A steel tube is crushed to stop a robot's turret. One of these plates stands at each end of the tube and passes the force between the tube, a pusher and the shoulders of a steel rail.
- Datum: the tube's axis. The tube is 30 mm outside and 24 inside, and must stay centred.
- An M16 screw runs along the axis and must slide freely.
- The plate stands in a window 43 wide. The floor is 21 below the axis, and a moving part passes 18 above it.
- Each shoulder is split by a slot 26.4 wide. The pusher, 26 wide, or the screw's 24 mm head comes through it.
- At one end the shoulder starts only 7.2 above the floor.
- Force: 108 kN. The plates should outlive the tube.
- 600 a year.

The plate has to bridge a 26.4 mm slot under 108 kN, so it is milled from 42CrMo4, 12 mm thick, and then hardened and tempered to 42 to 45 HRC. At 41 wide it has 1 mm of room on each side and overlaps each shoulder by 7.3 mm. At the cut-away end that leaves 2 × 7.3 × 28.3 = 413 mm², or 261 MPa on the rail.

A spigot of 23.6 mm, 3 high, enters the tube with 0.4 mm of play and centres it. The 17.5 mm hole clears the screw. Hole and spigot sit 3 mm above the plate's middle, so that the 35 mm high plate stands 0.5 mm clear of the floor.

Bending across the slot, at the hole, is the point to watch in a crush test. If the shoulders bear evenly, each pushes back 16.85 mm from the axis, and each half of the tube pushes at 8.6 mm: 54 kN × 8.25 mm = 446 N·m. The section beside the hole has 17.5 × 12² / 6 = 420 mm³, which makes 1,060 MPa. The steel as usually supplied, quenched and tempered, yields at about 750 MPa in this thickness, so a plate of it could stay bent and not outlive the tube. At 42 to 45 HRC the steel yields at about 1,200 MPa, 13% above the bending stress.

The model, in FreeCAD:

```python
"""Thrust plate, of 42CrMo4, hardened and tempered to 42 to 45 HRC after milling. Its spigot centres the crush tube.

The origin is the middle of the face that meets the shoulders. z points to the tube and y up; the tube's axis lies at y = 3.
"""

import FreeCAD as App
import Part
from FreeCAD import Vector

M = {16: 17.5}  # thread and its clearance hole
DOG_PLAY = 0.4
CRUSH_TUBE, CRUSH_AXIS, DRAW_SCREW = (30, 24, 80), 21, (16, 200)  # outside, bore and length; height above the window's floor; thread and length
THRUST_PLATE, THRUST_SPIGOT = (41, 35, 12), 3

BLOCK_CORNER = 2
THRUST_AXIS = Vector(0, CRUSH_AXIS - (THRUST_PLATE[1] + 1) / 2, 0)  # the plate stands 0.5 above the window's floor
THRUST_SPIGOT_D = CRUSH_TUBE[1] - DOG_PLAY

width, height, thickness = THRUST_PLATE
plate = Part.makeBox(width, height, thickness, Vector(-width / 2, -height / 2, 0))
plate = plate.makeFillet(BLOCK_CORNER, [e for e in plate.Edges if e.BoundBox.ZLength > thickness / 2])

spigot = Part.makeCylinder(THRUST_SPIGOT_D / 2, thickness + THRUST_SPIGOT, THRUST_AXIS)
hole = Part.makeCylinder(M[DRAW_SCREW[0]] / 2, thickness + THRUST_SPIGOT + 2, THRUST_AXIS - Vector(0, 0, 1))

result = plate.fuse(spigot).removeSplitter().cut(hole)
Part.show(result)
```
